Behind the image module of a small tilting camera goes a cap that keeps the module in its seat and lets its ribbon out. With the tilt axis as x and the optical axis as z, in mm, the housing's rear face is at z -1.4, 10.9 across, and has notches 2.5 high and 1.3 deep for locating features, reaching out to x ±4.45. The 6 x 6 module is glued into the housing and ends at z -1.7, and its ribbon, 6 wide and 0.2 thick, leaves over its top edge at y 3. Nothing may swing further than 6 from the tilt axis; the load is only the 0.3 g module in a 20 g landing, about 0.06 N, and 200,000 are needed a year.

With so little load, the ribbon's way out sets the form. A channel 6.6 mm wide runs right through the cap behind the module, and the round outline is cut flat at y ±3, so the ribbon can turn over the end without being trapped.

The channel's floor is at z -2.0, which leaves 0.3 mm behind the module for tolerances, and the plate there is 1.1 mm thick. The cap ends at z -3.1, so its furthest corner swings at √(3.1² + 3²) = 4.3 mm, well inside the 6 mm allowed.

Two keys, 1.1 x 2.4 x 1 mm, enter the notches with 0.05 mm a side. They place the cap while cement sets, and their chamfered ends help it in. It is injection moulded in ABS: keys and channel come from one side of the tool, and ABS cements readily.

The part in FreeCAD (millimetres):

```python
"""Camera cap."""

import FreeCAD as App
import Part
from FreeCAD import Vector

LEAD_IN = 0.3
CAMERA_R = 5.5
CAMERA_BACK = 1.4
CAMERA_CAP = 3.1
SENSOR = 6
SENSOR_T = 2
SENSOR_SEAT = 0.3
MODULE_PLAY = 0.3
CAP_KEY = (1.1, 2.4, 1)
CAP_KEY_X = 3.85


def pair(x, *rest):
    """A place and its mirror image across the body's middle."""
    return [(x, *rest), (-x, *rest)]


def box_on_floor(length, width, height, place):
    """A box centred on a place in x and y, standing on it in z."""
    x, y, z = place
    return Part.makeBox(length, width, height, Vector(x - length / 2, y - width / 2, z))


def cap_room():
    """The channel behind the module, over whose end the ribbon leaves"""
    return box_on_floor(SENSOR + 2 * LEAD_IN, 2 * CAMERA_R, 2,
                        (0, 0, SENSOR_SEAT - SENSOR_T - MODULE_PLAY))


# The profile stands in the YZ plane, so the seam falls outside the trimmed sides
profile = Part.makePolygon([
    Vector(0, 0, -CAMERA_CAP),
    Vector(0, CAMERA_R - 0.6, -CAMERA_CAP),
    Vector(0, CAMERA_R - 0.3, -CAMERA_BACK - 0.9),
    Vector(0, CAMERA_R - 0.2, -CAMERA_BACK),
    Vector(0, 0, -CAMERA_BACK),
    Vector(0, 0, -CAMERA_CAP),
])
cap = Part.Face(profile).revolve(Vector(0, 0, 0), Vector(0, 0, 1), 360)
cap = cap.common(box_on_floor(2 * CAMERA_R, SENSOR, 2 * CAMERA_CAP, (0, 0, -CAMERA_CAP)))
cap = cap.cut(cap_room())
keys = [box_on_floor(*CAP_KEY, place) for place in pair(CAP_KEY_X, 0, -CAMERA_BACK)]
cap = cap.multiFuse(keys).removeSplitter()

key_top = -CAMERA_BACK + CAP_KEY[2]
cap = cap.makeChamfer(0.2, [e for e in cap.Edges if abs(e.CenterOfMass.z - key_top) < 0.001])

result = cap
Part.show(result)
```
